A robot's wrist is turned by a rack that slides in a 16 mm bore right through an aluminium body. Each end of the bore needs a part that closes it, lets air in and holds an adjustable stop for the piston; that makes 600 a year.

Take the bore's axis as datum. The body's end face is 44 mm wide and runs from 18 mm below the axis to 32 mm above it. It has M3 threads 16 mm to each side, at 17 mm above and 5 mm below. An O-ring lies in a 21 mm recess round the bore. The piston should stop about 0.6 mm inside the face, adjustable by 0.6 mm either way, on a bought M6 screw with a 5 mm soft tip. A bought nut with a polyamide ring locks the screw from outside and seals its thread. Air comes from below through an M5 fitting, at up to 0.8 MPa.

At 0.8 MPa the air pushes on the 21 mm seal circle with 346 mm² x 0.8 = 277 N. The lower two M3 screws are nearer to the axis and take 17/22 of it, about 107 N each; the upper two take about 31 N each. A 9 mm plate of 6061-T6 carries that easily; the thickness comes from the port in its edge.

The plate is 44 x 50 mm, like the face it covers. It is milled from both sides, then stood on edge for the M5 port, and anodised. The underside stays flat round the bore to press on the O-ring.

On the axis an M6 thread takes the stop screw. Behind it a recess 13 mm wide and 4 mm deep lets air spread over the piston while it rests on the screw. The port's drilling runs up from the lower edge and breaks into that recess. Counterbores 4 mm deep sink the screw heads and leave 5 mm under them.

The part in CadQuery (millimetres):

```python
"""Wrist cap. The bore's axis is at x = 0, y = -12; y points up, and z = 0 is the underside, which lies on the body."""

from math import radians, tan
import cadquery as cq

BOTH = (1, -1)
PITCH = {5: 0.8}
CLEAR = {3: 3.4}
HEAD_ROOM = {3: 6.5}
WRIST_L = 44
WRIST_TOP = 20
WRIST_BOTTOM = -30
WRIST_CAP_T = 9
WRIST_CAP_SCREWS = [(s * 16, z) for s in BOTH for z in (5, -17)]
RACK_Z = -12
WRIST_RECESS = (13, 4)


def make_wrist_cap():
    cap = (
        cq.Workplane("XY")
        .rect(WRIST_L, WRIST_TOP - WRIST_BOTTOM)
        .extrude(WRIST_CAP_T)
        .edges("|Z")
        .fillet(2)
        .translate((0, (WRIST_TOP + WRIST_BOTTOM) / 2, 0))
    )
    cap = (
        cap.faces(">Z")
        .workplane(origin=(0, 0, WRIST_CAP_T))
        .pushPoints(WRIST_CAP_SCREWS)
        .cboreHole(CLEAR[3], HEAD_ROOM[3], 4)
    )
    cap = cap.faces(">Z").workplane(origin=(0, RACK_Z, WRIST_CAP_T)).hole(6)

    d, depth = WRIST_RECESS
    recess = cq.Workplane("XY", origin=(0, RACK_Z, 0)).circle(d / 2).extrude(depth)

    # M5 thread, 6 deep, with its pilot hole and drill point
    d, depth, core = 5, 6, 13.5
    pilot = d - PITCH[d]
    point = pilot / 2 / tan(radians(70))
    side_hole = (
        cq.Workplane("XY", origin=(0, WRIST_BOTTOM, WRIST_CAP_T / 2))
        .polyline([(0, 0), (d / 2, 0), (d / 2, depth), (pilot / 2, depth), (pilot / 2, core), (0, core + point)])
        .close()
        .revolve(360, (0, 0, 0), (0, 1, 0))
    )
    return cap.cut(recess).cut(side_hole)


result = make_wrist_cap()
```
